In a light robot gripper, this upper plate presses a servo and two upright side pieces onto the plate below. Take the centre of the servo case as datum. The case is 22.7 × 12.2 mm and stands up through the plate; its ears, 32 × 12 mm and 2.4 mm thick, lie underneath. The plate goes on over the case, past a flat lead 3.6 mm wide at x = 11.35. The side pieces are 11 mm long and 3 mm thick, with outer faces at y = ±11.7; tongues on them, 22 mm long and 2.4 mm thick, lie between the plates. The lower plate has M3 threads at (±16, ±8.3). Forearm links pass at y = ±12. The servo may twist with 0.18 N m. We need 500 yearly.

Ears and tongues are equally thick, so one flat plate can hold both. The four screws sit at the corners, outside the tongues, where the plate can spring down on the ears as well.

The forearm links allow a width of 24 mm. The plate is 23.4 mm wide, 0.3 mm clear on each side, and 38.4 mm long to surround the screws.

A window of 22.9 × 12.4 mm fits the case with 0.2 mm of play and shares the servo's twist with the plate below: about 0.18 / 0.0227 = 8 N in all. A notch at the window's end lets the lead through during assembly. Notches 11.3 mm long and 3 mm deep in the long edges locate the side pieces, and leave 2.5 mm of acrylic beside the window.

Laser-cut 3 mm cast acrylic does this in one pass, and the 3.3 mm screw holes need no drilling.

The part in CadQuery (millimetres):

```python
"""Clamp plate."""

import cadquery as cq

T = 3.0  # cast acrylic
FIT = 0.3  # play of a side piece along its notch
CLEAR = 3.3
SERVO_L = 22.7
SERVO_W = 12.2
SERVO_OFFSET = 5.5
SERVO_DEPTH = 19.4
LEAD_EXIT = (SERVO_L / 2 - SERVO_OFFSET, 0, 5.5 - SERVO_DEPTH)
SERVO_FIT = 0.2  # play of the case in its window
INSIDE = 8.7  # from the middle to the side pieces' inner faces
GRIP_W, GRIP_END, GRIP_SCREW_X, GRIP_SCREW_Y = 2 * (INSIDE + T), 19.2, 16.0, 8.3
CHEEK_L = 11.0


def both_sides(*spots):
    return [(x, side * y) for x, y in spots for side in (-1, 1)]


GRIP_SCREWS = both_sides((-GRIP_SCREW_X, GRIP_SCREW_Y), (GRIP_SCREW_X, GRIP_SCREW_Y))


def windows(plate, length, width, *spots):
    return plate.pushPoints(spots).rect(length, width).cutThruAll()


def servo_window(plate, shaft):
    """For the case of an SG90 servo."""
    x, y = shaft
    return windows(plate, SERVO_L + SERVO_FIT, SERVO_W + SERVO_FIT, (x - SERVO_OFFSET, y))


def lead_notch(plate, shaft):
    """Lets the servo's lead pass as a plate slides over the case"""
    x, y = shaft
    return windows(plate, 3.2, 4.5, (x + LEAD_EXIT[0], y))


def clamp_openings(plate):
    plate = servo_window(plate, (SERVO_OFFSET, 0))
    return windows(plate, CHEEK_L + FIT, 2 * T, *both_sides((0, GRIP_W / 2)))


plate = (
    cq.Workplane("XY")
    .box(2 * GRIP_END, GRIP_W, T, centered=(True, True, False))
    .edges("|Z")
    .fillet(2)
    .faces(">Z")
    .workplane(origin=(0, 0, 0))
)
plate = clamp_openings(plate)
plate = lead_notch(plate, (SERVO_OFFSET, 0))

result = plate.pushPoints(GRIP_SCREWS).hole(CLEAR)
```
